Inside a toy's battery bay, one piece must join the plus end of one AA cell to the minus end of the next and pass 0.6 A; the cells' axes are 15.8 mm apart and 7.2 mm above the bay's floor. It stands against the end wall, in a gap 0.6 mm wide behind a rib 2 mm high, and can reach through a slot of 3.2 x 0.6 mm in the 1.5 mm floor, midway between the cells. The minus end is met by a coil spring, 3.8 mm inside, that presses with 7 N and has to be centred and soldered, and the door closes 14.9 mm above the floor. We build 100,000 toys a year with two such joints in each.

Brass strip 0.4 mm thick carries 0.6 A with ease, solders well and can be stamped and formed in one die. Nickel plating keeps the contact faces clean. The end wall backs the plate, so the spring's 7 N does not bend it.

The plate is 29.8 mm wide and 12.9 mm high, enough to stand behind both cells, and ends below the door. Two pips, 0.6 mm high, are pressed out 15.8 mm apart. One touches the plus end of its cell. The other, 3.6 mm across at its foot, centres the spring. As both pips are the same, the piece works at either end of the bay.

A tab 3 mm wide passes through the slot in the floor and is folded over behind it. That holds the contact without a screw or glue, while the rib keeps its lower edge against the wall. Corners are rounded by 0.4 mm, except at the tab's end, which is drawn square.

The part in CadQuery (millimetres):

```python
"""Bridge contact.

The origin lies on the end wall, midway between the two cells' axes and level with them, 7.2 mm above the bay's floor.
y points to the door, and z from the end wall to the cells. BAY_FLOOR and CELL_Y are depths from the parting plane of the toy's body.
"""

import math
import cadquery as cq

THIN_WALL = 1.5
PLAY = 0.1
CELL_D = 14.3
CELL_PITCH = 15.8
BAY_FLOOR = 14.6
CELL_Y = BAY_FLOOR + CELL_D / 2 + 0.05
CONTACT, CONTACT_HALF, CONTACT_Y, CONTACT_TAB, CONTACT_CORNER, PIP_D, PIP = 0.4, 7, (-7.1, 5.8), (3, 5), 0.4, 2.4, 0.6
TAB_FOLD = BAY_FLOOR - THIN_WALL - PLAY + CONTACT - CELL_Y  # where a contact's tab begins to bend behind the bay's floor

pips = [-CELL_PITCH / 2, CELL_PITCH / 2]
(low, high), half = CONTACT_Y, pips[-1] + CONTACT_HALF
tab_rise = TAB_FOLD - low + CONTACT_TAB[1] - 1.5 * CONTACT * math.pi / 2

tab = (
    cq.Workplane("YZ")
    .moveTo(low, 0)
    .lineTo(TAB_FOLD, 0)
    .tangentArcPoint((-2 * CONTACT, 2 * CONTACT))
    .line(0, tab_rise)
    .line(CONTACT, 0)
    .line(0, -tab_rise)
    .tangentArcPoint((CONTACT, -CONTACT))
    .lineTo(low, CONTACT)
    .close()
    .extrude(CONTACT_TAB[0] / 2, both=True)
)

plate = (
    cq.Workplane("XY")
    .box(2 * half, high - low, CONTACT, centered=(True, False, False))
    .translate((0, low, 0))
    .union(tab)
    .edges("|Z")
    .filter(lambda e: e.Center().y > TAB_FOLD)
    .fillet(CONTACT_CORNER)
)

cones = (
    cq.Workplane("XY")
    .pushPoints([(x, 0) for x in pips])
    .eachpoint(cq.Solid.makeCone(PIP_D / 2 + PIP, PIP_D / 2, PIP))
)

result = plate.union(cones.translate((0, 0, CONTACT))).cut(cones)
```
